- Stands on a corner of a drone's frame, holds one end of a carrying bar and carries an antenna.
- Datum: the corner's flat deck, z = 0, at the arm's root; y points away from the aircraft's middle.
- Deck: M5 tapped holes at y = ±44, to be reached from above.
- Bar: 25 mm round, level along y at z = 112, ending at y = −78. An M4 bolt crosses it at y = −88. The hand needs the bar free inward of y = −105.
- Antenna: upright at y = 19, with a 32 mm base, an M8 stud 13 mm long and a body 55 mm tall. Its thin coax lead leaves the stud's lower end and must get out toward the aircraft's middle. The batteries beside it rise to z = 87 with their straps, and it must see over them.
- Lift: 265 N upward at the bar's bolt, snatch included.
- Sun, rain, crop chemicals. 16,000 a year.

A bar held high and well forward of its screws calls for a deep, light beam: a hollow horn in PA6-GF30 with 2.4 mm walls, 131 mm tall. It is open below and cut away under the bar, so it moulds without slides. Only the bar's opening and its bolt hole are drilled afterwards. The opening is drilled 25.3 mm: at the bar's own 25 mm there would be no play, and a bar at the top of its tolerance wouldn't go in.

The sides lean in 1°, from 34.6 mm apart at the deck to 30.7 mm at the bar, which leaves the bar under 0.5 mm on each side.

One deck screw lies beneath the horn, so an oval well runs from the top down to a 4 mm floor for the driver. The other sits on a tab behind. Lifting tips the mount about that tab's end: 265 × 139 / 95 = 390 N on the front screw, which is little for an M5.

The well is open to the sky and the screw's head shuts its floor, so without a drain, rain and chemicals would stand over 50 mm deep on the screw. The floor therefore has a 4 mm hole at y = −30, with a groove 2 mm deep under it to both of the well's sides. From there the water runs along the deck and out under the bar. Both mould from below.

The antenna stands on a hollow post 76 mm high, and its nut goes on from below before the mount is fitted. The lead runs down the post, through the horn beside the well, and out under the bar.

The model, in FreeCAD:

```python
"""Handle mount. A hollow horn for the carrying bar, with the antenna's post behind it."""

import math
import FreeCAD as App
import Part
from FreeCAD import Vector

X, Y, Z = Vector(1, 0, 0), Vector(0, 1, 0), Vector(0, 0, 1)
DRAFT, FINE = 1.0, 0.6  # degrees on outer walls, and on ribs and in bores
CLEAR = {3: 3.4, 4: 4.5, 5: 5.5, 6: 6.6, 8: 9.0}  # ISO 273 medium
ROOT_Y = 209
COVER_SCREWS = (-44, 44)
ANTENNA_Y = 19
ANTENNA_SEAT = 76
HANDLE_Z = 112
HANDLE_D = 25
HANDLE_BOLT = 121


def slope(angle):
    return math.tan(math.radians(angle))


def at_x(x):
    """A sketch plane with (y, z) as its axes."""
    return App.Placement(Vector(x, 0, 0), App.Rotation(Vector(1, 1, 1), 120))


def at_z(z):
    return App.Placement(Vector(0, 0, z), App.Rotation())


def outline(points, plane):
    """A closed wire through (u, v) corners; a third number rounds that corner."""
    corners = [plane.multVec(Vector(p[0], p[1], 0)) for p in points]
    count = len(corners)
    stops = []
    for i, corner in enumerate(corners):
        radius = points[i][2] if len(points[i]) > 2 else 0
        if radius > 0:
            before = (corners[i - 1] - corner).normalize()
            after = (corners[(i + 1) % count] - corner).normalize()
            half = before.getAngle(after) / 2
            back = radius / math.tan(half)
            middle = (before + after).normalize() * (radius / math.sin(half) - radius)
            stops.append((corner + before * back, corner + middle, corner + after * back))
        else:
            stops.append((corner,))
    edges = []
    for i, stop in enumerate(stops):
        if len(stop) == 3:
            edges.append(Part.Arc(*stop).toShape())
        edges.append(Part.LineSegment(stop[-1], stops[(i + 1) % count][0]).toShape())
    return Part.Wire(edges)


def inset(points, distance):
    """Moves the sides of a counterclockwise outline in by the distance."""
    corners = [Vector(p[0], p[1], 0) for p in points]
    moved = []
    for i, corner in enumerate(corners):
        before = (corner - corners[i - 1]).normalize()
        after = (corners[(i + 1) % len(corners)] - corner).normalize()
        new = corner + (after - before) * (distance / before.cross(after).z)
        radius = points[i][2] if len(points[i]) > 2 else 0
        moved.append((new.x, new.y, radius - distance if radius > 0 else 0))
    return moved


def rect(u0, u1, v0, v1, radius=0):
    return [(u0, v0, radius), (u1, v0, radius), (u1, v1, radius), (u0, v1, radius)]


def pad(points, height, angle, z=0):
    """Raises an outline from the level z; its sides lean in by the draft angle."""
    top = inset(points, height * slope(angle))
    return Part.makeLoft([outline(points, at_z(z)), outline(top, at_z(z + height))], True, True)


def slab(points):
    """A side view in (y, z), extruded over the whole width."""
    return Part.Face(outline(points, at_x(-20))).extrude(X * 40)


def pin(at, reach, d, angle=0.0):
    """A round boss or hole from a point along the vector reach, narrowing by the draft angle."""
    if angle:
        far = d / 2 - reach.Length * slope(angle)
        return Part.makeCone(d / 2, far, reach.Length, Vector(*at), reach)
    return Part.makeCylinder(d / 2, reach.Length, Vector(*at), reach)


HANDLE_MOUTH, HANDLE_THROAT = -100, [(-56, -1), (-79, 93, 10), (-110, 96), (-110, -1)]
HANDLE_MOUNT_HOLES = [
    pin((-16, HANDLE_BOLT - ROOT_Y, HANDLE_Z), X * 32, CLEAR[4]),
    pin((0, HANDLE_MOUTH - 1, HANDLE_Z), Y * 5, HANDLE_D + 0.3),  # with play for the bar
]

shapes = []
for t in (0, 2.4):
    shape = slab([
        (HANDLE_MOUTH - 2 + t, 0),
        (HANDLE_MOUTH + t, 131 - t, 4 - t),
        (-72 - t / 2, 131 - t, 16 - t),
        (-12 - t / 2, 44 - t, 14 + t),
        (ANTENNA_Y, 44 - t),
        (ANTENNA_Y, 0),
    ])
    foot = 17.3 - t
    head = foot - 140 * slope(DRAFT)
    front = Part.makePolygon([
        Vector(-foot, -120, 0),
        Vector(foot, -120, 0),
        Vector(head, -120, 140),
        Vector(-head, -120, 140),
        Vector(-foot, -120, 0),
    ])
    shape = shape.common(Part.Face(front).extrude(Y * 160))
    edges = [e for e in shape.Edges if abs(e.CenterOfMass.x) > 5 and e.CenterOfMass.z > 30]
    shape = shape.makeFillet(3.6 - t, edges)
    post = pin((0, ANTENNA_Y, 0), Z * (ANTENNA_SEAT - t), 37.4 - 2 * t, DRAFT)
    shapes.append(shape.fuse(post).removeSplitter())
outer, inner = shapes
part = outer.cut(inner)
part = part.cut(slab(HANDLE_THROAT))

well = COVER_SCREWS[0]
column = pad(rect(-7.6, 7.6, well - 8, well + 22, 7.5), 110, -FINE)
column = column.common(slab([(-70, 0), (-70, 126.5), (-12, 42.5), (-12, 0)]))
part = part.fuse(column).removeSplitter()
part = part.cut(pad(rect(-5.4, 5.4, well - 5.8, well + 19.8, 5.3), 120, -FINE, 4))

drain = well + 14  # a hole in the well's floor, and a groove under it to both sides
part = part.cut(pad(rect(-9, 9, drain - 3, drain + 3), 2, DRAFT))
part = part.cut(pin((0, drain, 0), Z * 4, 4, DRAFT))

tab = pad([(-16, 27), (16, 27), (7, 51, 5), (-7, 51, 5)], 4, 2)
tab = tab.cut(pin((0, ANTENNA_Y, 0), Z * 5, 35))
part = part.fuse(tab).removeSplitter()

for y in COVER_SCREWS:
    part = part.cut(pin((0, y, 0), Z * 4, CLEAR[5], -1))
part = part.cut(pin((0, ANTENNA_Y, ANTENNA_SEAT), Z * -3, 8.2, -1))
for hole in HANDLE_MOUNT_HOLES:
    part = part.cut(hole)

result = part.removeSplitter()
Part.show(result)
```
